This indoor camera housing hangs by one side on a servo's tilt shaft, swinging from 15° below level to 90° above. Measure from where the tilt and pan axes cross, seen from behind. The shaft's horn points forward, outer face 14.6 mm right: 1.5 mm thick, 16.8 mm long, with a 7.2 mm hub; the servo's collar ends 10.1 mm right. 17° down it must touch a fixed case below, 12.2 mm wide with its front 6.1 mm ahead. The 25 × 24 mm board's front lies 17.7 mm ahead, its lens 3.7 mm left and 3.3 mm low, level with the lower of its holes on 21 × 12.5 mm; the board is centred 2.5 mm above the lens, and its 13.2 × 13.4 mm lens holder 1 mm above the lens. A 27.5 × 28.2 mm cover, centred 3.7 mm left, outer face 11.8 mm ahead, clamps the board with 2 mm screws ending 21.4 mm ahead. A 16 mm ribbon leaves downward over a foam strip. Fingers push the lens with 20 N. Yearly need: 50.

A push on the lens acts about 16 mm to the side of the only support, so the arm is the critical feature. The housing is PLA, printed face down with the arm upright and five walls to make it solid.

- The arm is 15.4 mm wide and 2.9 mm thick at its edges, with a 14 mm core 4 mm thick. Beside the hub's hole, 326 N mm on about 18 mm³ gives 18 MPa across the layers; 2.9 mm throughout would give about 31. The core still clears the collar by 0.5 mm.
- The horn lies flush in a 1.5 mm pocket.
- The board drops into a pocket with 0.3 mm a side, on four seats. Their drilled pilots are 4.3 mm deep and leave 0.8 mm of face.
- A 14 × 14.4 mm window clears the lens holder.
- A 16.6 mm notch in the bottom wall lets the ribbon out straight and seats the foam.
- A heel 0.6 mm high beside the notch touches the case at 17°.

The part in FreeCAD (millimetres):

```python
"""Camera housing. The origin lies on the tilt axis."""

import FreeCAD as App
import Part
from FreeCAD import Vector
import math

SLIDE = 0.3  # a side, where a print takes a board
PUSH = 0.2  # a side, where a piece is pushed or glued into a print
MOUTH = 0.3
SERVO_W = 12.2
SERVO_UP = 6.8
COLLAR_H = 4
SPLINE_H = 3
COLLAR_TOP = SERVO_UP + COLLAR_H
SPLINE_TOP = COLLAR_TOP + SPLINE_H
HUB_D = 7.2
HUB_WEB = 0.6
HUB_RECESS = 0.9
HORN_T, HORN_REACH, HORN_ROOT_W, HORN_TIP_W = 1.5, 16.8, 6, 4.4
HORN_SEAT = SPLINE_TOP + HUB_WEB  # under the centre screw's head
HORN_FACE = HORN_SEAT + HUB_RECESS
SCREW_PILOT = 1.6
COVER_SCREW_L = 8
TIP_ROOM = 0.6  # under a screw's tip in a blind pilot
TILT_SERVO_Y = SERVO_UP - SERVO_W / 2  # its gear cover is flush with the pan servo's side
HOUSING_W, HOUSING_H, HOUSING_CORNER = 33.5, 32, 2
BACK_X, FACE_X = 11.8, 22.8
BEVEL_W, BEVEL_DEPTH = 1.6, 3.8
WALL, SIDE_WALL, FRONT_WALL = 1.7, 2.8, 1.6
WINDOW_W, WINDOW_H, WINDOW_R, WINDOW_Z = 14, 14.4, 0.3, -2.5
ARM_W, ARM_T, ARM_PROUD, ARM_BEVEL = 15.4, 2.9, 1.5, (1.7, 1.3)  # the bevel leaves a ledge of only 0.2, which prints without support
ARM_CORE_W, ARM_CORE_T = 14, 4
HEEL_W, HEEL_H, HEEL_T = 4, 1.4, 0.6  # lands on the pan servo's case 17 degrees down, while lead and ribbon are still clear
ARM_Y = TILT_SERVO_Y - HORN_FACE  # outer face, flush with the horn
HOUSING_Y = ARM_Y + ARM_PROUD + HOUSING_W / 2
BOARD_W = 25
BOARD_H = 24
BOARD_T = 1.1
BOARD_RISE = 2.5
BOARD_HOLE_PITCH = (21, 12.5)
BOARD_X, LENS_Z = 17.7, -3.3
BOARD_HOLES = [(side * BOARD_HOLE_PITCH[0] / 2, row * BOARD_HOLE_PITCH[1]) for side in (1, -1) for row in (0, 1)]
BOARD_FOOT = BOARD_RISE - BOARD_H / 2
SEAT_PAD = 4.6
POCKET_FOOT = LENS_Z + BOARD_FOOT - SLIDE
RIBBON_W = 16
RIBBON_T = 0.2
RIBBON_Z = -BOARD_T - 1  # the film's middle, in the camera's connector
REBATE_DEPTH = 3.8
REBATE_CORNER = 0.6
COVER_RECESS = 1.6
SLOT_W = RIBBON_W + 2 * SLIDE
REBATE_W, REBATE_H = HOUSING_W - 2 * SIDE_WALL, HOUSING_H - 2 * WALL
SEAT_PILOT_DEPTH = BACK_X + COVER_RECESS + COVER_SCREW_L + TIP_ROOM - BOARD_X
STRIP_W, STRIP_T, STRIP_SQUEEZE, STRIP_LIP = 2, 2, 0.7, 1
GRIP_X = BOARD_X + RIBBON_Z + RIBBON_T / 2  # the ribbon's contact side
STRIP_FLOOR = GRIP_X + STRIP_T - STRIP_SQUEEZE


def chamfered_rectangle(x, width, height, corner):
    y, z = width / 2, height / 2
    points = [(y, corner - z), (y, z - corner), (y - corner, z), (corner - y, z),
              (-y, z - corner), (-y, corner - z), (corner - y, -z), (y - corner, -z)]
    points.append(points[0])
    return Part.makePolygon([Vector(x, HOUSING_Y + u, v) for u, v in points])


def rectangle(x, width, height, z):
    y, low, high = width / 2, z - height / 2, z + height / 2
    points = [(-y, low), (y, low), (y, high), (-y, high), (-y, low)]
    return Part.makePolygon([Vector(x, HOUSING_Y + u, v) for u, v in points])


def block(x, length, width, height, y, z):
    """Box from x on, centred on y and z, with y from the housing's middle."""
    return Part.makeBox(length, width, height, Vector(x, HOUSING_Y + y - width / 2, z - height / 2))


def arm_plate(length, width, thickness):
    """Plate on the arm's outer face, rounded about the tilt axis."""
    low, high = Vector(0, ARM_Y, -width / 2), Vector(0, ARM_Y, width / 2)
    end = Part.Arc(low, Vector(-width / 2, ARM_Y, 0), high).toShape()
    sides = Part.makePolygon([high, Vector(length, ARM_Y, width / 2), Vector(length, ARM_Y, -width / 2), low])
    return Part.Face(Part.Wire([end] + sides.Edges)).extrude(Vector(0, thickness, 0))


bevel_x = FACE_X - BEVEL_DEPTH
face_corner = HOUSING_CORNER - BEVEL_W * (1 - math.tan(math.radians(22.5)))
back_outline = chamfered_rectangle(BACK_X, HOUSING_W, HOUSING_H, HOUSING_CORNER)
housing = Part.Face(back_outline).extrude(Vector(bevel_x - BACK_X, 0, 0))
front = Part.makeLoft([
    chamfered_rectangle(bevel_x, HOUSING_W, HOUSING_H, HOUSING_CORNER),
    chamfered_rectangle(FACE_X, HOUSING_W - 2 * BEVEL_W, HOUSING_H - 2 * BEVEL_W, face_corner),
], True, True)
housing = housing.fuse(front).removeSplitter()

# Arm, with its front end bevelled
housing = housing.fuse(arm_plate(bevel_x, ARM_W, ARM_T)).removeSplitter()
housing = housing.fuse(arm_plate(BACK_X, ARM_CORE_W, ARM_CORE_T)).removeSplitter()
arm_bevel = Part.makePolygon([
    Vector(bevel_x - ARM_BEVEL[0], ARM_Y, -ARM_W / 2),
    Vector(bevel_x, ARM_Y, -ARM_W / 2),
    Vector(bevel_x, ARM_Y + ARM_BEVEL[1], -ARM_W / 2),
    Vector(bevel_x - ARM_BEVEL[0], ARM_Y, -ARM_W / 2),
])
housing = housing.cut(Part.Face(arm_bevel).extrude(Vector(0, 0, ARM_W)))

# Pocket for the single-arm horn, and the way through for its hub
tip = HORN_REACH - HORN_TIP_W / 2
root_half, tip_half = HORN_ROOT_W / 2 + PUSH, HORN_TIP_W / 2 + PUSH
tip_low, tip_high = Vector(tip, ARM_Y, -tip_half), Vector(tip, ARM_Y, tip_half)
horn_tip = Part.Arc(tip_low, Vector(tip + tip_half, ARM_Y, 0), tip_high).toShape()
horn_sides = Part.makePolygon([tip_high, Vector(0, ARM_Y, root_half), Vector(0, ARM_Y, -root_half), tip_low])
horn = Part.Face(Part.Wire([horn_tip] + horn_sides.Edges)).extrude(Vector(0, HORN_T, 0))
housing = housing.cut(horn)
housing = housing.cut(Part.makeCylinder(HUB_D / 2 + PUSH, ARM_CORE_T, Vector(0, ARM_Y, 0), Vector(0, 1, 0)))

# Rebate for the cover
rebate = Part.Face(chamfered_rectangle(BACK_X, REBATE_W, REBATE_H, REBATE_CORNER))
housing = housing.cut(rebate.extrude(Vector(REBATE_DEPTH, 0, 0)))
rebate_mouth = Part.makeLoft([
    chamfered_rectangle(BACK_X, REBATE_W + 2 * MOUTH, REBATE_H + 2 * MOUTH, REBATE_CORNER),
    chamfered_rectangle(BACK_X + MOUTH, REBATE_W, REBATE_H, REBATE_CORNER),
], True, True)
housing = housing.cut(rebate_mouth)

# Pocket for the camera's 25 x 24 board
pocket_w, pocket_h = BOARD_W + 2 * SLIDE, BOARD_H + 2 * SLIDE
pocket_z = LENS_Z + BOARD_RISE
housing = housing.cut(block(BACK_X, FACE_X - FRONT_WALL - BACK_X, pocket_w, pocket_h, 0, pocket_z))
pocket_mouth = Part.makeLoft([
    rectangle(BACK_X + REBATE_DEPTH, pocket_w + 2 * MOUTH, pocket_h + 2 * MOUTH, pocket_z),
    rectangle(BACK_X + REBATE_DEPTH + MOUTH, pocket_w, pocket_h, pocket_z),
], True, True)
housing = housing.cut(pocket_mouth)

# Seats and pilots on the camera's 21 x 12.5 holes
seats = [block(BOARD_X, FACE_X - FRONT_WALL - BOARD_X, SEAT_PAD, SEAT_PAD, y, LENS_Z + z) for y, z in BOARD_HOLES]
housing = housing.multiFuse(seats).removeSplitter()
for y, z in BOARD_HOLES:
    pilot = Part.makeCylinder(SCREW_PILOT / 2, SEAT_PILOT_DEPTH,
                              Vector(BOARD_X, HOUSING_Y + y, LENS_Z + z), Vector(1, 0, 0))
    housing = housing.cut(pilot)
window = block(FACE_X - FRONT_WALL, FRONT_WALL, WINDOW_W, WINDOW_H, 0, WINDOW_Z)
window = window.makeFillet(WINDOW_R, [e for e in window.Edges if e.BoundBox.XLength > FRONT_WALL / 2])
housing = housing.cut(window)

# Notch in the bottom wall, by which the ribbon's stiff end runs straight out, and the foam strip's seat in it
slot_y = HOUSING_Y - SLOT_W / 2
housing = housing.cut(Part.makeBox(STRIP_FLOOR - STRIP_LIP - BACK_X, SLOT_W, HOUSING_H / 2,
                                   Vector(BACK_X, slot_y, -HOUSING_H / 2)))
housing = housing.cut(Part.makeBox(STRIP_FLOOR - BACK_X, SLOT_W, STRIP_W,
                                   Vector(BACK_X, slot_y, POCKET_FOOT - STRIP_W)))

# Heel beside the notch
heel = Part.makeBox(HEEL_T, HEEL_W, HEEL_H, Vector(BACK_X - HEEL_T, slot_y - HEEL_W, -HOUSING_H / 2))
housing = housing.fuse(heel).removeSplitter()

result = housing
Part.show(result)
```
